This part joins a drone's carbon arm tube, 25 mm outside with a 3 mm wide notch under its end, to an upright cylindrical motor pod 68 mm in diameter, and must keep the pod upright on the arm. The tube points at the pod's axis; at that height the pod's wall has a 13 mm hole for three leads, and 3.4 mm holes for M3 screws from inside, 9.7 mm above and below it. The rotor lifts with 34 N along the pod's axis and twists with 0.9 N m, every gram counts, and 600 are made each year for outdoor use.

Two joints meet here: a bond to the tube and a screwed seat on the pod. The outer end is milled to the pod's 34 mm radius, so it beds on the wall and can't twist. A 5 mm web behind it holds the two M3 threads and the 13 mm lead hole.

The tube enters 61 mm deep, in a bore 0.2 mm larger for adhesive. Only the first and last 6 mm fit it. With these lands 55 mm apart between centres, 34 N at the pod puts about 60 N on the outer one and 26 N on the inner, little for some 470 mm² of bond each. Between them the bore opens to 32.4 mm, which leaves a 0.8 mm wall and saves 43 g.

A pressed 3 mm pin enters the tube's notch and sets the angle while the bond cures. The part is turned from 6061 bar, then milled at the end.

The model, in CadQuery:

```python
"""Sleeve. z runs outward along the arm from the sleeve's inner end, x is up, and the pod's axis crosses at z = 100."""

import cadquery as cq

ROTOR_R = 600
BOND = 0.2
DOWEL_PRESS = 2.98
TUBE_PIN_IN = 3
TUBE_D = 25
SLEEVE_R, SLEEVE_D, SLEEVE_FLARE, SLEEVE_DEPTH, SLEEVE_L = 500, 34, 37, 61, 72
SLEEVE_RELIEF, SLEEVE_LAND, WIRE_HOLE, SLEEVE_SCREW = 32.4, 6, 13, 9.7
POD_D = 68


def half_section(points):
    """For a revolve about z, from (diameter, z) corners."""
    return cq.Workplane("XZ").polyline([(d / 2, z) for d, z in points]).close()


SLEEVE_COPE = ROTOR_R - POD_D / 2 - SLEEVE_R
SLEEVE_OUTSIDE = [(SLEEVE_D - 2, 0), (SLEEVE_D, 1), (SLEEVE_D, SLEEVE_COPE - 5), (SLEEVE_FLARE, SLEEVE_COPE - 1), (SLEEVE_FLARE, SLEEVE_L)]
SLEEVE_INSIDE = [(WIRE_HOLE, SLEEVE_DEPTH), (TUBE_D + BOND, SLEEVE_DEPTH), (TUBE_D + BOND, 0.5), (TUBE_D + BOND + 1, 0)]
SLEEVE_PIN = (-SLEEVE_D / 2, 0, SLEEVE_DEPTH - TUBE_PIN_IN)

sleeve = half_section(SLEEVE_OUTSIDE + [(WIRE_HOLE, SLEEVE_L)] + SLEEVE_INSIDE).revolve(360, (0, 0), (0, 1))

# relief between the bonded lands
relief = (
    cq.Workplane("XY")
    .workplane(offset=SLEEVE_LAND)
    .circle(SLEEVE_RELIEF / 2)
    .extrude(SLEEVE_DEPTH - 2 * SLEEVE_LAND)
)

# coped to the pod, which clocks it
pod = (
    cq.Workplane("YZ", origin=(0, 0, ROTOR_R - SLEEVE_R))
    .circle(POD_D / 2)
    .extrude(SLEEVE_FLARE, both=True)
)

screws = (
    cq.Workplane("XY")
    .workplane(offset=SLEEVE_DEPTH)
    .pushPoints([(s * SLEEVE_SCREW, 0) for s in (1, -1)])
    .circle(3 / 2)
    .extrude(SLEEVE_L - SLEEVE_DEPTH)
)

pin = cq.Workplane("YZ", origin=SLEEVE_PIN).circle(DOWEL_PRESS / 2).extrude(8)

result = sleeve.cut(relief).cut(pod).cut(screws).cut(pin)
```
